Middle plate of a plate stage, sliding 80 mm in y under a deck that slides in x; 150 a year. Datum: column front centre, z from its underside. Below hang gibs (M3 at x = -76.8 and 121.8; y = -152, -104, -70, -22), the left one, outer face x = -81, needing side pressure at y = -137, -87, -37, and a drive post (M3 at x = 91, y = -110.75, -103.25). The deck, 25 N loaded, lies at z = 10, on 3 x 2 races at y = -160.6 and -13.4, z = 6.3, with gibs 6.7 high outside them. Its 20 x 24 x 10 nut at (122, -134) and 7.3 deep flag at (149.5, -60) travel -169.5 to +2.5; the nut needs end stops. Keys reach screws at y = -6.6, x = -49.5, 10.5, 70.5, 130.5. A drive plate meets x = 138 (M3 at y = -153.5, -113, -78).

The deck lies only 10 mm above the underside, so its guide is cut into the edges of one 9.5 mm plate of 6061-T6, milled, 230 x 170 mm. The lower gibs are screwed on from below.

The front and rear edges are stepped down to 3 mm over a width of 11.4. The deck's gibs run there with 0.3 mm below them, beside races bonded in grooves 3.06 high and 2 deep.

The nut is as deep as the whole plate, so it runs in a through slot, 192 x 28.4 mm. The slot's ends meet the nut at both ends of travel and serve as hard stops. A narrower slot carries the screw out to the right end.

The flag runs in a groove 7.6 deep, which leaves a 1.9 mm floor.

On the left, a lip hangs 4.5 mm down, 0.2 mm outside the gib. Three M2.5 set screws in it press the gib on to its balls. Four 6.2 mm holes along the rear step let a key through to the deck's gib screws.

CAD program (build123d, mm):

```python
"""Saddle."""

from build123d import *

UP = (0, 0, 1)
DOWN = (0, 0, -1)
RIGHT = (1, 0, 0)
LEFT = (-1, 0, 0)
SIDES = (-1, 1)
PITCH = {2.5: 0.45, 3: 0.5, 4: 0.7, 5: 0.8, 6: 1.0, 8: 1.25}
CLEARANCE = {2.5: 2.9, 3: 3.4, 4: 4.5, 5: 5.5, 6: 6.6}
COUNTERBORE = {3: 6.2, 4: 8.2, 5: 9.5, 6: 11.0}
FLAG_L = 24
FLAG_W = 15
FLAG_H = 7.3
FLAG_ROOM = FLAG_H + 0.3
TABLE_Z = 86
TABLE_T = 13
STAGE_REAR = -2
PLATE_T = 9.5
WAY_GAP = 0.6
RACE_H = 3
RACE_W = 2
RACE_GROOVE = RACE_H + 0.06
BED_Z = TABLE_Z + TABLE_T
SADDLE_Z = BED_Z + PLATE_T + 0.5
BED_X = (-70, 115)
SADDLE_X, SADDLE_FRONT, SADDLE_STEP, SADDLE_LIP = (-92, 138), -172, 11.4, 4.5
SADDLE_MID = (SADDLE_FRONT + STAGE_REAR) / 2
DECK_X = (-65, 306)
GIB_W, GIB_H, GIB_HOLE, RACE_DROP = 10.4, 6.7, 6.2, 3.7
Y_GIB_HOLES = (-65, -17, 17, 65)
X_GIB_L = 311
X_GIB_HOLES = (-140, -80, -20, 40, 100, 148)
X_GIB_MID = DECK_X[0] + X_GIB_L / 2
PRELOAD_Y, PRELOAD_Z = (-137, -87, -37), 107
X_TRAVEL = 172
X_PAST_HOME = 2.5
NUT_L = 20
NUT_W = 24
Y_SCREW_X = 91
Y_NUT_Y = -107
Y_POST_SCREW = 3.75
X_SCREW_Y = -134
X_NUT_X = 122
X_PLATE_SCREW_Y = (-153.5, -113, -78)
X_FLAG = (149.5, -60)


def shape(*corners):
    """A flat outline through corners (x, y) or (x, y, radius)."""
    with BuildSketch() as sketch:
        Polygon(*[c[:2] for c in corners], align=None)
        for x, y, radius in (c for c in corners if len(c) > 2 and c[2]):
            fillet(sketch.vertices().sort_by_distance((x, y, 0))[0], radius)
    return sketch.sketch


def rect(x0, x1, y0, y1, radius=0):
    x0, x1 = sorted((x0, x1))
    return shape((x0, y0, radius), (x1, y0, radius), (x1, y1, radius), (x0, y1, radius))


def pad(sketch, low, high, plane=Plane.XY, mode=Mode.ADD):
    extrude(plane.offset(low) * sketch, amount=high - low, dir=plane.z_dir, mode=mode)


def pocket(sketch, low, high, plane=Plane.XY):
    pad(sketch, low, high, plane, Mode.SUBTRACT)


def on(points, z):
    return [(x, y, z) for x, y in points]


def drill(points, way, *steps, sink=0):
    """Holes from points along way; steps are (diameter, depth); sink is the mouth of a 90 degree countersink."""
    with Locations(*[Plane(p, z_dir=way) for p in points]):
        for d, depth in steps:
            Cylinder(d / 2, depth, align=(Align.CENTER, Align.CENTER, Align.MIN), mode=Mode.SUBTRACT)
        if sink:
            Cone(sink / 2, 0, sink / 2, align=(Align.CENTER, Align.CENTER, Align.MIN), mode=Mode.SUBTRACT)


def tap(points, way, d, through=0, engaged=0):
    """Tapped holes: through that thickness, or blind for a screw that goes in so far."""
    if through:
        drill(points, way, (d, through))
    else:
        drill(points, way, (d, engaged + 1.6 * PITCH[d]), (d - PITCH[d], engaged + 3.4 * PITCH[d]))


def clear(points, way, d, through, counterbore=0):
    drill(points, way, (CLEARANCE[d], through), *([(COUNTERBORE[d], counterbore)] if counterbore else []))


Y_GIB_X = (BED_X[0] - WAY_GAP, BED_X[1] + WAY_GAP)
X_RACE_Y = (SADDLE_FRONT + SADDLE_STEP, STAGE_REAR - SADDLE_STEP)
X_GIB_Y = (X_RACE_Y[0] - WAY_GAP, X_RACE_Y[1] + WAY_GAP)
Y_GIB_SCREWS = [(x + s * GIB_HOLE, SADDLE_MID + y) for s, x in zip(SIDES, Y_GIB_X) for y in Y_GIB_HOLES]
X_GIB_SCREWS = [(X_GIB_MID + s * x, y + s * GIB_HOLE) for s, y in zip(SIDES, X_GIB_Y) for x in X_GIB_HOLES]
GIB_ACCESS = X_GIB_SCREWS[len(X_GIB_HOLES):]
Y_POST_SCREWS = [(Y_SCREW_X, Y_NUT_Y + s * Y_POST_SCREW) for s in SIDES]
RACE_Z = PLATE_T + 0.5 - RACE_DROP
X_SLOT = (X_NUT_X - NUT_L / 2 + X_PAST_HOME - X_TRAVEL, X_NUT_X + NUT_L / 2 + X_PAST_HOME)
X_SLOT_Y = [X_SCREW_Y + s * (NUT_W / 2 + 2.2) for s in SIDES]

with BuildPart() as part:
    pad(rect(*SADDLE_X, SADDLE_FRONT, STAGE_REAR), 0, PLATE_T - GIB_H + 0.2)
    pad(rect(*SADDLE_X, *X_RACE_Y), 0, PLATE_T)
    lip = Y_GIB_X[0] - GIB_W - 0.2
    pad(rect(SADDLE_X[0], lip, SADDLE_FRONT, STAGE_REAR), -SADDLE_LIP, 0)
    for s, y in zip(SIDES, X_RACE_Y):
        pocket(rect(*SADDLE_X, *sorted((y, y - s * RACE_W))), RACE_Z - RACE_GROOVE / 2, RACE_Z + RACE_GROOVE / 2)
    pocket(rect(*X_SLOT, *X_SLOT_Y, 2.1), 0, PLATE_T)
    pocket(rect(X_NUT_X, SADDLE_X[1], X_SCREW_Y - 5.8, X_SCREW_Y + 5.8), 0, PLATE_T)
    pocket(rect(X_FLAG[0] - X_TRAVEL - FLAG_L, SADDLE_X[1] + 10, X_FLAG[1] - 3, X_FLAG[1] + FLAG_W + 2, 6.5), PLATE_T - FLAG_ROOM, PLATE_T)
    tap(on(Y_GIB_SCREWS, 0), UP, 3, through=PLATE_T)
    clear(on(Y_POST_SCREWS, PLATE_T), DOWN, 3, PLATE_T, 3.5)
    drill(on([p for p in GIB_ACCESS if p[0] < SADDLE_X[1]], 0), UP, (COUNTERBORE[3], PLATE_T))
    tap([(SADDLE_X[1], y, PLATE_T / 2) for y in X_PLATE_SCREW_Y], LEFT, 3, engaged=8)
    tap([(SADDLE_X[0], y, PRELOAD_Z - SADDLE_Z) for y in PRELOAD_Y], RIGHT, 2.5, through=lip - SADDLE_X[0])

result = part.part
```
